On each end of a meter's moving coil sits a small piece that carries the pivot and passes the coil's current of 1.1 mA. Two per meter make 200,000 a year.

Datum: the coil's end face, z outward on the pivot axis. The coil is wound in a channel of bare aluminium, whose edges are flush with the wire. It is 3.0 mm wide there, and the pivot must be centred across that width. The two pieces are the two ends of the coil's circuit, so the aluminium must not connect them. One end of the coil's wire is soldered to the piece, which is then cemented to the coil.

The steel pivot is 0.8 mm thick and 2.3 mm long, with its point at z 2.8. The front piece also carries the pointer, a strip 0.2 mm thick that is cemented on and must lie with its underside at z 0.7. A hairspring sits at z 1.8 to 2.1 on a split collet of 1.55 mm bore, which has to grip. The fixed bearing screw begins at z 2.3. Keep the piece light.

Brass solders well, conducts, and can be cold-headed, which suits a piece 4 mm across at this number.

The hub is 1.6 mm thick, so the 1.55 mm collet springs onto it and grips. It ends at z 2.1, level with the spring and 0.2 mm short of the bearing screw. A socket of 0.83 mm runs from the top down to z 0.5. It takes the 0.8 mm pivot with room for cement and holds it over 1.6 mm, twice its thickness. A pivot 2.3 mm long then ends at z 2.8.

The foot is 4 mm across and 0.7 mm thick, and its top is the shoulder for the pointer. Below it, two lips reach 0.4 mm down either side of the coil. The slot between them is 3.05 mm wide, so the pivot is centred across the coil within 0.04 mm before the cement sets. The lips are formed by upsetting the foot over a bar.

Cement alone does not surely insulate the piece from the coil's channel. Where both pieces touch bare aluminium, the current takes that way past the wire's 70 ohm, and the meter does not read. So the channel's designer is asked to have it anodised, 0.01 mm thick, before it is wound. The bath's contact leaves a bare spot, which must lie clear of both pieces. The wire drops only 0.08 V at 1.1 mA, which the film easily withstands. Half of the film grows outward, so the channel becomes about 3.01 mm wide and still enters the 3.05 mm slot.

The part in FreeCAD (millimetres):

```python
"""Pivot base."""

import FreeCAD as App
import Part
from FreeCAD import Vector

FORMER = (3, 13.5, 12)
FOOT_D, FOOT_T, SADDLE_H, HUB_D, HUB_H, SOCKET_Z = 4, 0.7, 0.4, 1.6, 2.1, 0.5  # pivot base
PIVOT_D = 0.8
SOCKET_D = PIVOT_D + 0.03
SADDLE_W = FORMER[0] + 0.05  # the channel is 3.01 wide once anodised, which insulates it from this piece

foot = Part.makeCylinder(FOOT_D / 2, FOOT_T + SADDLE_H, Vector(0, 0, -SADDLE_H))
saddle = Part.makeBox(
    SADDLE_W, 2 * FOOT_D, SADDLE_H, Vector(-SADDLE_W / 2, -FOOT_D, -SADDLE_H)
)
hub = Part.makeCylinder(HUB_D / 2, HUB_H)
socket = Part.makeCylinder(SOCKET_D / 2, HUB_H - SOCKET_Z, Vector(0, 0, SOCKET_Z))

result = foot.cut(saddle).fuse(hub).removeSplitter().cut(socket)
Part.show(result)
```
